Probe leads and saline lines on a medical console tend to end up on the floor. A holder on the tower's side has three seats for grips, and this is the grip: three per console, 450 a year.

Each seat is a pocket in a metal face, 10 mm high, 24 to 28 wide and 6 deep, with a flat floor. Lines run vertically across the face. They measure 4 to 6 mm and must go in and come out from the front, one-handed, without kinking. A held line should clear the metal face. It may slide through, but must not fall out when the console is wheeled over a threshold.

The grip is wiped with disinfectant every day and gets pulled at carelessly.

Lines of 4 to 6 mm in one grip call for a soft one, so it is EPDM, which withstands disinfectants. A constant profile can be laser cut from 10 mm sheet, which is the pocket's height; 450 a year don't repay a rubber mould.

The profile is a block 22 mm wide and 15 high with a keyhole. The round part is 5 mm: it squeezes a 6 mm line lightly and leaves a 4 mm line free to slide. The mouth is 3 mm, narrower than either, so each has to be snapped past it.

With 6 mm sunk in the pocket, 9 mm stands out, and the keyhole's middle is 5 mm under the front. The keyhole's lowest point is then 1.5 mm above the metal face, which keeps thinner lines off it; a 6 mm line reaches 0.5 mm deeper and clears the face by 1 mm. In a block 14 mm high it would touch the face. Beside the hole 8.5 mm of rubber remains on each side against careless pulls. The jaw is glued into its pocket, and its front corners are rounded to 3 mm.

CAD program (FreeCAD, mm):

```python
"""Line jaw. A rubber jaw; a lead or line of 4 to 6 mm snaps into its keyhole.

y runs out of the pocket from its floor, so that the metal face lies at y = 6; z runs along the line.
"""

import FreeCAD as App
import Part
from FreeCAD import Vector

JAW = (22, 10, 15)  # this height keeps a 6 mm line 1 mm off the metal face

w, t, h = JAW
jaw = Part.makeBox(w, h, t, Vector(-w / 2, 0, 0))
corners = [e for e in jaw.Edges
           if abs(e.CenterOfMass.y - h) < 1e-6 and abs(e.CenterOfMass.z - t / 2) < 1e-6]
jaw = jaw.makeFillet(3, corners)

hole = Part.makeCylinder(2.5, t + 2, Vector(0, h - 5, -1))
hole.rotate(Vector(0, h - 5, 0), Vector(0, 0, 1), 90)  # puts the seam in the mouth
mouth = Part.makeBox(3, 6, t + 2, Vector(-1.5, h - 5, -1))
jaw = jaw.cut(hole).cut(mouth).removeSplitter()

result = jaw
Part.show(result)
```
